One of two folding blades on a spraying drone's propeller, for rotors that turn anticlockwise seen from above.

- Pivot 37 mm from the rotor's axis; propeller diameter 860 mm.
- It turns on a fixed steel bush, 10 mm outside, between two plates 13 mm apart, each lined with a 0.5 mm washer of 26 mm diameter.
- The hub's block stands 21.5 mm inboard of the pivot. The blade must swing 90° either way past it.
- Two blades lift 131 N in loaded hover at about 3,400 rpm and 240 N at 4,500 rpm, full throttle.
- No flutter below 5,000 rpm.
- Moist air, sun, spray chemicals, grit.
- 960 a year, at a price that lets users replace chipped blades.

Price and number point to moulding, and I choose glass-filled nylon. It is softer than carbon and softens further when moist, so the sections are thick: 6.2 mm at the crest from 80 to 210 mm out, then down to 2 mm at the tip. Flutter should lie near 5,500 rpm, still to be tested.

The chord is widest, 79 mm, at 110 mm from the pivot. The blade's angle falls from 19° there to 7° at the tip, a pitch of about 12.5 inches.

At full throttle the blade pulls with some 5.5 kN. Nylon would wear on the bush, so a brass sleeve, 10 x 16 mm, is moulded into the eye. Across the eye some 264 mm² of nylon remain: about 21 MPa.

The root is 12 mm thick and 21 mm in radius, which clears the block by 0.5 mm. Solid, it would sink and hold voids, so 2 mm flutes run along the pull and round the eye.

The model, in CadQuery:

```python
"""Anticlockwise blade."""

import cadquery as cq

SIDES = (-1, 1)
PROPELLER_D = 860
PIVOT_X = 37
ROOT_R = 21
ROOT_T = 12
ROOT_L = 14
BLADE_BUSH = (6.2, 10)
ROOT_SLEEVE = (BLADE_BUSH[1], 16, ROOT_T)  # moulded into the blade's eye
FLUTE_W, FLUTE_LOOP, ROOT_WEB = 2, 14.4, (3, 3.6, 4.8, 9)
FLUTES = [(FLUTE_LOOP, 0), (8.8, 6), (2.9, 11)]
BLADE_L, BLADE_CAMBER, EDGE_CROWN = PROPELLER_D / 2 - PIVOT_X, 0.025, 0.125
ROOT_FLAT = ROOT_R - EDGE_CROWN * ROOT_T
BLADE_STATIONS = [(0, 0), (0.04, 0.52), (0.12, 0.88), (0.26, 1), (0.5, 0.76), (0.78, 0.33), (1, 0)]  # shares of the chord and of the thickness
BLADE = [(ROOT_L, ROOT_FLAT, -ROOT_FLAT, 0, 0, ROOT_T, ROOT_T), (30, 19.5, -20, 1, -0.5, 9.4, 6.1), (52, 20, -28, 4, -4.5, 6.4, 4.8), (80, 21, -41, 8, -12.5, 6.2, 2), (110, 23, -52, 7, -18.5, 6.2, 0.9),
         (155, 23, -51, 3, -17.5, 6.2, 0.9), (210, 21, -44, -1, -14.5, 6.2, 0.9), (270, 19, -36, -3, -12, 5.4, 0.9), (330, 16, -28, -4.5, -10.5, 4, 0.9), (375, 13, -22, -5.5, -10, 2.8, 0.9),
         (BLADE_L, 8, -18, -6, -9.2, 2, 0.9)]


def camber_point(row, along, rise=0):
    """A point of the section's middle line, from 0 at the leading to 1 at the trailing edge."""
    x, lead, trail, lead_z, trail_z = row[:5]
    camber = BLADE_CAMBER * (lead - trail) * min(1, (lead_z - trail_z) / 4)
    return cq.Vector(x, lead + (trail - lead) * along, lead_z + (trail_z - lead_z) * along + 4 * camber * along * (1 - along) + rise)


def blade_section(row):
    thick, edge = row[5:]
    upper, lower = ([camber_point(row, along, side * (edge + share * (thick - edge)) / 2) for along, share in BLADE_STATIONS] for side in (1, -1))
    curve = lambda points: cq.Edge.makeSpline(points, parameters=[along for along, share in BLADE_STATIONS])
    crown = lambda k, side: cq.Edge.makeThreePointArc(upper[k], (upper[k] + lower[k]) * 0.5 + cq.Vector(0, side * EDGE_CROWN * edge, 0), lower[k])
    return cq.Wire.assembleEdges([curve(upper), crown(-1, -1), curve(lower), crown(0, 1)])


def flute(y, start, side):
    """A flute from the side: its floor follows the middle of the first sections, and rises out of the last."""
    floor = [(row[0], camber_point(row, (row[1] - y) / (row[1] - row[2]), side * web / 2).z) for row, web in zip(BLADE, ROOT_WEB)]
    corners = [(start, side * ROOT_T), (start, floor[0][1]), *floor, (floor[-1][0], side * ROOT_T)]
    body = cq.Workplane("XZ", origin=(0, y, 0)).polyline(corners).close().extrude(FLUTE_W / 2, both=True)
    if start:
        body = body.edges(cq.selectors.NearestToPointSelector((start, y, floor[0][1]))).fillet(1)
    return body


clockwise = False

root = (
    cq.Workplane("YZ")
    .moveTo(ROOT_FLAT, -ROOT_T / 2)
    .threePointArc((ROOT_R, 0), (ROOT_FLAT, ROOT_T / 2))
    .lineTo(-ROOT_FLAT, ROOT_T / 2)
    .threePointArc((-ROOT_R, 0), (-ROOT_FLAT, -ROOT_T / 2))
    .close()
    .extrude(ROOT_L)
)
root_end = (
    cq.Workplane("YZ")
    .moveTo(0, -ROOT_T / 2)
    .lineTo(ROOT_FLAT, -ROOT_T / 2)
    .threePointArc((ROOT_R, 0), (ROOT_FLAT, ROOT_T / 2))
    .lineTo(0, ROOT_T / 2)
    .close()
    .revolve(180, (0, 0), (0, 1))
)
part = cq.Workplane(obj=cq.Solid.makeLoft([blade_section(row) for row in BLADE])).union(root).union(root_end)
part = part.cut(cq.Workplane("XY").circle(ROOT_SLEEVE[1] / 2).extrude(ROOT_T / 2, both=True))

for side in SIDES:
    for y, start in FLUTES + [(-y, start) for y, start in FLUTES]:
        part = part.cut(flute(y, start, side))
    part = part.cut(
        cq.Workplane("YZ")
        .center(FLUTE_LOOP, side * (ROOT_WEB[0] + ROOT_T) / 2)
        .rect(FLUTE_W, ROOT_T)
        .revolve(180, (-FLUTE_LOOP, 0), (-FLUTE_LOOP, 1))
    )
if clockwise:
    part = part.mirror("XZ")

result = part
```
